Needed: the hinge pin of a small aircraft's rudder, 240 a year.

- The rudder turns ±25° on four brass bushes with a 2.04 mm bore, each 3 mm long. Measured down the hinge from the pin's top, they start at 2.5 mm (fin), 9.6 mm (rudder), 205.4 mm (rudder) and 214 mm (fin).
- The passage is blind and ends 220 mm down. Between bushes the bore is 2.3 mm, with a funnel wherever it leads on down out of the rudder's hollow.
- The pin is pushed in from above, unseen, and drawn out again for repairs. The tailplane, once fitted, closes the top: it lies on the fin's end, 0.7 mm above the pin.
- The servo can push on the rudder's horn with 70 N, about half way down, so each end carries up to 37 N.
- Rain, dew and dust; no lubrication.

Straightened stainless 304 wire of 2 mm is almost the finished part. It fits the 2.04 mm bushes, resists rain and runs dry in brass. It is only cut to length and pointed.

The wire bends most at the lower end, where the rudder's bush and the fin's are 5.6 mm apart. With the wire held on both sides of that gap, 37 N × 5.6 / 2 is 104 N mm. On a section modulus of 0.785 mm³ this makes 132 MPa, which 304 stands without bending for good.

The length is 226 mm, of which 5.3 mm stand out of the fin once the tailplane is off, for pliers to draw it by. A pin of 220 mm, from whose top the brief measures, fills the passage too, but it can't be drawn out again: it ends 0.7 mm inside the fin, where pliers don't reach it, and the blind passage leaves no way to push it from below.

The lowest bush ends at 217 mm, so the wire fills it completely and rests on the bottom. The tailplane keeps it from rising, and it needs no head, thread or clip to stay in.

The tailplane's designer is asked for a slot over the pin in its underside, 5 mm wide, 6 mm deep and open aft; without it the tailplane can't come down on the fin. The pin leans 30° with the hinge, so it reaches 4.8 mm up into the slot. The 1.2 mm left above it are for frost, in which the nylon fin shrinks up to 0.8 mm more than the steel. Even if the pin rises until it touches, it still fills the lowest bush.

Each end tapers to 1 mm over a length of 1 mm. A square end would catch on the bushes' edges; the point finds its way from funnel to bore. Both ends are alike, so it cannot go in the wrong way round.

CAD program (build123d, mm):

```python
"""Rudder wire."""

from functools import cache
from build123d import *

WIRE_D = 2
WIRE_POINT = (1, 1)


def wire_profile(length):
    """Radius and z along a hinge wire that is pointed at both ends."""
    (d, run), r = WIRE_POINT, WIRE_D / 2
    return [(d / 2, 0), (r, run), (r, length - run), (d / 2, length)]


def hinge_wire(length):
    with BuildPart() as wire:
        with BuildSketch(Plane.XZ):
            Polygon((0, 0), *wire_profile(length), (0, length), align=None)
        revolve(axis=Axis.Z)
    return wire.part


RUDDER_WIRE = 226  # its top 5.3 stands out of the fin, for pliers to draw it by


@cache
def make_rudder_wire():
    return hinge_wire(RUDDER_WIRE)


result = make_rudder_wire()
```
